Two brackets hold a short 12 mm eccentric shaft that makes a massage unit tap. You're designing one.

It stands on a flat steel floor, z = 0, with the shaft's axis at z = 32.6. Its inner face, y = 0, takes a round bearing housing of 50 mm with three M4 threads on a 40 mm circle, one of them straight below the axis. The housing is open toward you: its 28 mm bearing must be kept in by your part, while the inner ring (17 mm) and a circlip on the shaft stay free.

The floor has two 5.5 mm holes at y = 20, 18 mm to each side of the axis. Above that place a link's eye swings down to z = 21.

The shaft pushes to and fro along the floor, square to its own axis, with 200 N, ten times a second. The floor ends 32 mm beyond the axis on one side. The unit is dry.

An upright and a foot, square to each other, are one bend in 3 mm S235: laser-cut, folded, drilled and zinc-plated.

The upright has a 24 mm hole on the axis. It covers the edge of the 28 mm bearing and so shuts it in, while the inner ring and the circlip turn freely inside. Three 4.5 mm holes surround it. The lowest lies at z = 12.6, so a 7.6 mm screw head ends at 8.8, above the bend, which stops at 6.

The plate is 54 mm wide, 2 mm more than the housing on each side, with its top corners rounded at 22 mm. The foot runs out to y = 29, on the side away from the housing, with two 5.5 mm holes. Foot and fixings stay below the swinging link.

200 N at 32.6 mm tries to overturn the bracket with 6.5 N m. The two foot screws, 36 mm apart, hold that with about 180 N.

The part in OpenSCAD (millimetres):

```openscad
// Tap bracket. Its upright's inner face lies on y = 0, its foot runs to +Y.

$fn = 96;
eps = 0.01;

PLATE_T = 3;
CHASSIS_FLOOR = -146;
BOLT_CIRCLE = 40;
EYE_D = 24;
BIG_BEARING = [25, 32, 47, 12];
KNEAD_W = -72;
KNEAD_OFF = 3;
SLANT = 12;
TAIL = 46;
TAP_CHEEK = 30;
BALL_L = 18;
TAP_FOOT_SCREWS = [18, 50];
CLEAR_M4 = 4.5;
CLEAR_M5 = 5.5;
SIDES = [-1, 1];

function ring_of(diameter, count = 3, first = 0) =
    [for (k = [0 : count - 1]) diameter / 2 * [cos(first + 360 * k / count), sin(first + 360 * k / count)]];

function arc(centre, r, from, to, steps = 24) =
    [for (k = [0 : steps]) let (a = from + (to - from) * k / steps) centre + r * [cos(a), sin(a)]];

FLANGE_HOLES = ring_of(BOLT_CIRCLE, first = 180);

ARM_FACE = -BIG_BEARING[3] / 2;  // the arm plate's outer face
TAP_W = KNEAD_W + KNEAD_OFF - TAIL * cos(SLANT) + (ARM_FACE + BALL_L / 2) * sin(SLANT);

t = PLATE_T;
high = TAP_W - CHASSIS_FLOOR;
top = high + 27;
half_width = 27;
corner_r = 22;
foot_y = TAP_FOOT_SCREWS[1] - TAP_CHEEK;
foot_end = foot_y + 9;

// The section of a sheet that is bent once, with inner radius t.
module folded() {
    bend = [2 * t, 2 * t];
    polygon(concat(
        [[0, top + eps]],
        arc(bend, 2 * t, 180, 270),
        [[foot_end, 0], [foot_end, t]],
        arc(bend, t, 270, 180),
        [[t, top + eps]]
    ));
}

// The bracket seen along Y, with its rounded top corners.
module outline() {
    hull() {
        for (s = SIDES)
            translate([s * (half_width - corner_r), top - corner_r])
                circle(corner_r);
        translate([-half_width, -eps])
            square([2 * half_width, 1]);
    }
}

// A hole through the upright.
module upright_hole(x, z, d) {
    translate([x, -eps, z])
        rotate([-90, 0, 0])
            cylinder(d = d, h = t + 2 * eps);
}

difference() {
    intersection() {
        rotate([90, 0, 90])
            linear_extrude(2 * (half_width + eps), center = true)
                folded();
        translate([0, foot_end + eps, 0])
            rotate([90, 0, 0])
                linear_extrude(foot_end + 2 * eps)
                    outline();
    }

    upright_hole(0, high, EYE_D);
    for (p = FLANGE_HOLES)
        upright_hole(p[1], high + p[0], CLEAR_M4);

    for (s = SIDES)
        translate([s * TAP_FOOT_SCREWS[0], foot_y, -eps])
            cylinder(d = CLEAR_M5, h = t + 2 * eps);
}
```
